This part holds a drive motor inside a steel tube. Datum: the tube's axis and the motor's mounting face.

- Tube: raw bore 114 mm. A belt window, 64 mm across, is centred 38° above horizontal, on the user's side; its edge lies 6 mm to the left of the motor face. The part stays in the tube for good and can be fixed only through that window.
- Motor, on the right: 3.6 kg, pilot 30 mm, four M5 threads on a 60 mm circle at 45°, and a 4.2 mm hole, 5 mm deep, for a locating pin 30 mm above the axis.
- Belt: 23 mm left of the motor face, pulling up to 320 N toward the window. Motor torque peaks at 1.7 N m, either way.
- Two M4 posts on the left carry a light guard, 45 mm from the axis at 120° and 300°.
- Two motor leads, 6 and 4.5 mm thick, pass 48 mm from the axis on the side away from the user.
- 800 a year, indoors.

A flat disc, laser cut from 6 mm S235, welds to the tube and gives the M4 posts 6 mm of thread. The disc is 110 mm across, so most of its edge clears the raw 114 mm bore by 2 mm.

Only a land of 100° reaches the full 114 mm. It is centred on the window and wider than it, so the weld lies where a torch can reach. The belt pulls toward this land. Its 320 N acts 20 mm from the middle of the plate, and the motor's 35 N about 93 mm: 9.7 N m at most. Across the land's 87 mm chord, 87 × 6² / 6 = 522 mm³, which gives 19 MPa.

The pilot hole is 30.3 mm, with four 5.5 mm screw holes. A 4 mm grooved pin, driven into the disc's 4 mm hole and standing 4 mm out of it, fixes the motor's angle. A rounded notch, 26 mm high and reaching in to 40 mm from the axis, lets the leads past.

The model, in FreeCAD:

```python
"""Motor flange. z = 0 is the motor's mounting face; z runs left along the tube's axis, x toward the user, y up."""

import math
import FreeCAD as App
import Part
from FreeCAD import Vector

TUBE_D = 120
TUBE_WALL = 3
WINDOW_ANGLE = 38
FLANGE_D, FLANGE_T, FLANGE_LAND = 110, 6, 100  # the motor flange clears the raw bore, but for a land of so many degrees that is welded beside the window
LEAD_NOTCH = (30, 26)
GUARD_POST_R = 45
MOTOR_SPIGOT = 30
MOTOR_PCD = 60
MOTOR_PIN = Vector(0, MOTOR_PCD / 2, 0)


def polar(length, angle):
    return Vector(length * math.cos(math.radians(angle)), length * math.sin(math.radians(angle)), 0)


def circle_of(radius, count, start=0):
    return [polar(radius, start + 360 * k / count) for k in range(count)]


def section(points):
    return Part.Face(Part.makePolygon([Vector(x, 0, z) for x, z in points + points[:1]]))


GUARD_POSTS = circle_of(GUARD_POST_R, 2, 120)


def bulkhead(holes):
    """A disc across the front tube, with a notch for the motor's leads."""
    disc = Part.makeCylinder(FLANGE_D / 2, FLANGE_T)
    length, width = LEAD_NOTCH
    notch = Part.makeBox(length, width, FLANGE_T, Vector(-FLANGE_D / 2 - length / 2, -width / 2, 0))
    notch = notch.makeFillet(5, [e for e in notch.Edges if e.BoundBox.ZLength > FLANGE_T / 2])
    cutters = [notch]
    for d, places in holes:
        cutters += [Part.makeCylinder(d / 2, FLANGE_T, place) for place in places]
    return disc.cut(cutters)


land = [(FLANGE_D / 2 - 1, 0), (TUBE_D / 2 - TUBE_WALL, 0), (TUBE_D / 2 - TUBE_WALL, FLANGE_T), (FLANGE_D / 2 - 1, FLANGE_T)]
flange = bulkhead([(MOTOR_SPIGOT + 0.3, [Vector(0, 0, 0)]), (5.5, circle_of(MOTOR_PCD / 2, 4, 45)), (4, [MOTOR_PIN, *GUARD_POSTS])])
rim = section(land).revolve(Vector(0, 0, 0), Vector(0, 0, 1), FLANGE_LAND)
rim.rotate(Vector(0, 0, 0), Vector(0, 0, 1), WINDOW_ANGLE - FLANGE_LAND / 2)

result = flange.fuse(rim).removeSplitter()
Part.show(result)
```
